An operator's control box hangs on the flat side of a robot's mast. The box is a sheet shell open toward the mast; this part is the back that it fits over.

Datum: the box's centre on the mast's face; x to the rear, y up, in mm.

- Inside, the shell measures 235 wide and 437 high. It slides on from the front and is held by M4 screws through its top and bottom walls, at x ±80, 17 mm from the mast.
- The mast has M5 threads at x −74 and 54, y ±170.
- Cables leave the mast at (−70, −90) through a grommet with a 35 mm rim.
- Shell and devices weigh about 4 kg, and operators hit the stop button hard.
- The shell must come off for service without loose nuts, and must not rattle.
- 200 a year.

The shell is held at its top and bottom, so the back needs flanges only there. Two bends in 2 mm DC01 make a shallow channel, 233 mm wide and 436.4 mm high.

The flanges are 28 mm deep, which leaves 11 mm of metal beyond the screw line. Each has two 5.4 mm holes for self-clinching M4 nuts, so the shell comes off with four screws. The gap to the shell is 0.3 mm at each end. The short flanges spring by that much when the screws are tightened, and the box sits without rattling. The open sides have 1 mm each, since nothing is clamped there.

Four 5.5 mm holes take the M5 screws into the mast. A blow on the stop button presses the back flat on to the mast, so 2 mm is thick enough. The cable hole is 38 mm, so the back lies flat round the grommet's 35 mm rim.

The model, in build123d:

```python
"""Box back."""

from math import atan2, cos, sin
from build123d import *

UP = (0, 0, 1)
LEFT = (1, 0, 0)
BACK = (0, 1, 0)
SIDES = (1, -1)
CLEAR = {3: 3.4, 4: 4.5, 5: 5.5, 6: 6.6, 8: 9, 10: 11, 12: 13.5}
CLINCH = {3: 4.2, 4: 5.4, 5: 6.4, 6: 8.75}  # holes for self-clinching nuts


def at(x, y, z, way=UP):
    """A place whose z axis points the given way: a screw's head looks that way."""
    return Plane((x, y, z), x_dir=BACK if abs(way[0]) > 0.9 else LEFT, z_dir=way).location


MAST_WAY_D = 30
SKIN = 1.5
WALL = 2
BOX_W = 238
BOX_H = 440
BOX_NEST = 0.3
BACK_SCREWS = [Pos(x, y, WALL) for x in (-74, 54) for y in (-170, 170)]
BOX_SCREWS = [at(x, s * BOX_H / 2, 17, (0, s, 0)) for s in SIDES for x in (-80, 80)]
BOX_WAY = Pos(-70, -90, 0)


def shifted(path, t):
    """The path moved t to its left."""
    ways = [atan2(b[1] - a[1], b[0] - a[0]) for a, b in zip(path, path[1:])]
    moved = []
    for (x, y), a, b in zip(path, ways[:1] + ways, ways + ways[-1:]):
        reach = t / (1 + cos(b - a))
        moved.append((x - reach * (sin(a) + sin(b)), y + reach * (cos(a) + cos(b))))
    return moved


def folded(path, t, r):
    """Section of a folded sheet: one face follows the path, the metal lies t to its left, r is the inside radius."""
    other = shifted(path, t)
    with BuildSketch() as section:
        Polygon(*path, *other[::-1], align=None)
        for a, b, c, facing in zip(path, path[1:], path[2:], other[1:]):
            left = (b[0] - a[0]) * (c[1] - b[1]) > (b[1] - a[1]) * (c[0] - b[0])
            for corner, radius in ((facing, r), (b, r + t)) if left else ((b, r), (facing, r + t)):
                fillet(section.vertices().sort_by_distance((*corner, 0))[0], radius)
    return upright(section.sketch)


def upright(sketch):
    face = sketch.face()
    return Sketch([face if face.normal_at().Z > 0 else -face])


def holes(d, depth, *places):
    """Holes that reach depth to both sides of each place."""
    with Locations(*places):
        Hole(d / 2, depth)


reach = BOX_H / 2 - SKIN - BOX_NEST
with BuildPart() as back:
    extrude(Plane.YZ * folded([(-reach, 28), (-reach, 0), (reach, 0), (reach, 28)], WALL, WALL), BOX_W / 2 - SKIN - 1, both=True)
    holes(CLEAR[5], 5, *BACK_SCREWS)
    holes(CLINCH[4], 5, *BOX_SCREWS)
    holes(MAST_WAY_D + 8, 5, BOX_WAY)

result = back.part
```
